Two horizontal plates, one above the other, form the first link of a light picking arm. This part holds them together as one link.

- The plates' facing surfaces are 67 mm apart.
- Each plate has four 4.5 mm holes for M4 screws, at ±28 mm along the link and ±6 mm across it, from the part's middle.
- The shoulder's axis is 77 mm behind that middle and the elbow's 83 mm ahead. Servos and the next link swing round both, so stay within 40 mm of the middle along the link.
- Three leads of 2.5 mm cross from one side of the link to the other here and must move freely.
- Worst load: when the bent arm snags, the plates are twisted against each other by about 40 N m round an upright axis.
- Humid greenhouse; five a year.

Twist between the plates rules out a few thin posts, and the leads rule out a solid block. The answer is a frame, milled from 6061-T6 plate and anodised: 70 mm long, 67 mm high and 24 mm thick, with a 42 x 53 mm window.

- The window leaves two uprights of 14 x 24 mm, 56 mm apart. The twist loads each with 40 / 0.056 = 714 N across the link. Over the 53 mm opening that bends them with 714 x 26.5 = 18,900 N mm, or 14 MPa.
- The screws enter the ends of these uprights, where there is depth for 11 mm of M4 thread. The bars above and below the window are only 7 mm high. Each screw sees about 350 N from the twist.
- The window's corners have a 7 mm radius, so a stout cutter reaches through.
- Square edges round the window could chafe the moving leads, and a break of 0.3 mm does little more than take off the burr. So the window has a 1 mm chamfer on both faces, milled before the part is anodised. The uprights stay at 14 MPa.

The model, in FreeCAD:

```python
"""Inner web. Its origin is the part's middle; x runs along the link, y up and z across the link."""

import FreeCAD as App
import Part
from FreeCAD import Vector

PITCH = {2: 0.4, 2.5: 0.45, 3: 0.5, 4: 0.7, 5: 0.8, 6: 1, 8: 1.25, 16: 1.5, 20: 1.5}
CORE = {2: 1.6, 2.5: 2.05, 3: 2.5, 4: 3.3, 5: 4.2, 6: 5, 8: 6.8, 16: 14.5, 20: 18.5}
WEB_TAP = 11
WEB_CHAMFER = 1  # round the window on both faces, for the leads that move through it
HORN_H = 2
LINK_FLOOR = -56
PIVOT_GAP = 2
FORK_LOW = LINK_FLOOR - PIVOT_GAP - 1  # upper face of the lower plate
HUB_H = 6
FORK_HIGH = HORN_H + HUB_H  # lower face of the upper plate
WEB, WEB_X = (70, 24), 77
WEB_SCREWS = [(WEB_X + x, y) for x in (-28, 28) for y in (-6, 6)]
Y = Vector(0, 1, 0)


def block(length, width, height):
    """A box centred on the origin."""
    return Part.makeBox(length, width, height, Vector(-length / 2, -width / 2, -height / 2))


def drill(d, depth, point, axis):
    """A hole that goes down from the point, against the axis."""
    return Part.makeCylinder(d / 2, depth, point, axis * -1)


def tap(d, depth, point, axis, pitches=3):
    """A blind thread, drilled so many pitches deeper."""
    core = drill(CORE[d], depth + pitches * PITCH[d], point, axis)
    return drill(d, depth, point, axis).fuse(core)


high = FORK_HIGH - FORK_LOW
window = block(WEB[0] - 28, high - 14, WEB[1])
window = window.makeFillet(7, [e for e in window.Edges if abs(e.CenterOfMass.z) < 0.01])
web = block(WEB[0], high, WEB[1]).cut(window)

rim = [
    e
    for e in web.Edges
    if abs(abs(e.CenterOfMass.z) - WEB[1] / 2) < 0.01
    and abs(e.CenterOfMass.x) < WEB[0] / 2 - 1
    and abs(e.CenterOfMass.y) < high / 2 - 1
]
web = web.makeChamfer(WEB_CHAMFER, rim)

for x, y in WEB_SCREWS:
    for s in (1, -1):
        web = web.cut(tap(4, WEB_TAP, Vector(x - WEB_X, s * high / 2, y), Y * s))

result = web
Part.show(result)
```
